Design the link that takes battery current from a drone's battery connector to its power board. There are two per aircraft, one for each pole, so 20,000 a year.

Both terminals end in the same plane. Measured from the board's terminal, the connector's terminal lies 20 mm straight above. Each has an M5 thread, and the board's terminal is 14 mm across. The other pole runs parallel, 24 mm away centre to centre, at 52 V; keep at least 5 mm of air between them. A rubber cover goes over both.

Loaded hover draws 135 A for minutes on end. The board must not be warmed by the link, and the contacts must stay good for years in damp air with fertiliser dust.

With both terminals in one plane, a flat strip does the job and needs no bend. I make it of copper, 16 mm wide and 1.9 mm thick. That covers the 14 mm terminal and leaves 8 mm of air to the other pole.

At the holes the section is (16 - 5.5) × 1.9 = 20 mm², so 135 A gives 6.8 A/mm². Over so short a path this is harmless: 20 mm of full section has about 11 µΩ, and 135² × 11 µΩ = 0.2 W.

Two 5.5 mm holes, 20 mm apart, clear the M5 screws and take up small errors between board and connector. The strip is 33 mm long with 2 mm corners, so nothing sharp touches the rubber. One stroke of a compound die blanks and pierces it. Tumbling takes off the burr, which would otherwise cut the rubber and hold the strip off its terminals. Tin plating then keeps the contact faces from corroding.

The model, in build123d:

```python
"""Busbar. Y runs up and Z away from the terminals, whose faces lie at Z = 0. The board's terminal is at Y = 20, the connector's at Y = 40."""

import math
from build123d import *

BUS_W = 16
BUS_T = 1.9
BUS_LOW = 20
BUS_HIGH = 40
CLEAR = {2.9: 3.3, 3: 3.4, 4: 4.5, 4.2: 4.7, 5: 5.5, 6: 6.2}
ADD = Mode.ADD
CUT = Mode.SUBTRACT
HERE = Location()
FLIP = Rot(180, 0, 0)


def outline(points, radius=0):
    face = Face(Wire.make_polygon([(x, y, 0) for x, y in points]))
    face = face if face.normal_at().Z > 0 else Face(Wire.make_polygon([(x, y, 0) for x, y in points[::-1]]))
    return face.fillet_2d(radius, face.vertices()) if radius else face


def rect(x0, x1, y0, y1, radius=0):
    return outline([(x0, y0), (x1, y0), (x1, y1), (x0, y1)], radius)


def prism(face, z0, z1, draft=0, at=HERE, mode=ADD):
    """Extrudes a face that lies at z0 to z1, narrowing by the draft."""
    rise = Vector(0, 0, abs(z1 - z0))
    solid = Solid.extrude_taper(face, rise, draft) if draft else Solid.extrude(face, rise)
    add(at * Pos(0, 0, z0) * (solid if z1 > z0 else solid.mirror(Plane.XY)), mode=mode)


def posts(spots, d, z0, z1, draft=0, at=HERE, mode=ADD):
    """Round bosses or holes, d across at z0, narrowing by the draft toward z1."""
    high = abs(z1 - z0)
    solid = Solid.make_cone(d / 2, d / 2 - high * math.tan(math.radians(draft)), high) if draft else Solid.make_cylinder(d / 2, high)
    add([at * Pos(x, y, z0) * (HERE if z1 > z0 else FLIP) * solid for x, y in spots], mode=mode)


with BuildPart() as p:
    prism(rect(-BUS_W / 2, BUS_W / 2, BUS_LOW - 7, BUS_HIGH + 6, 2), 0, BUS_T)
    posts([(0, BUS_LOW), (0, BUS_HIGH)], CLEAR[5], 0, BUS_T, mode=CUT)

result = p.part
```
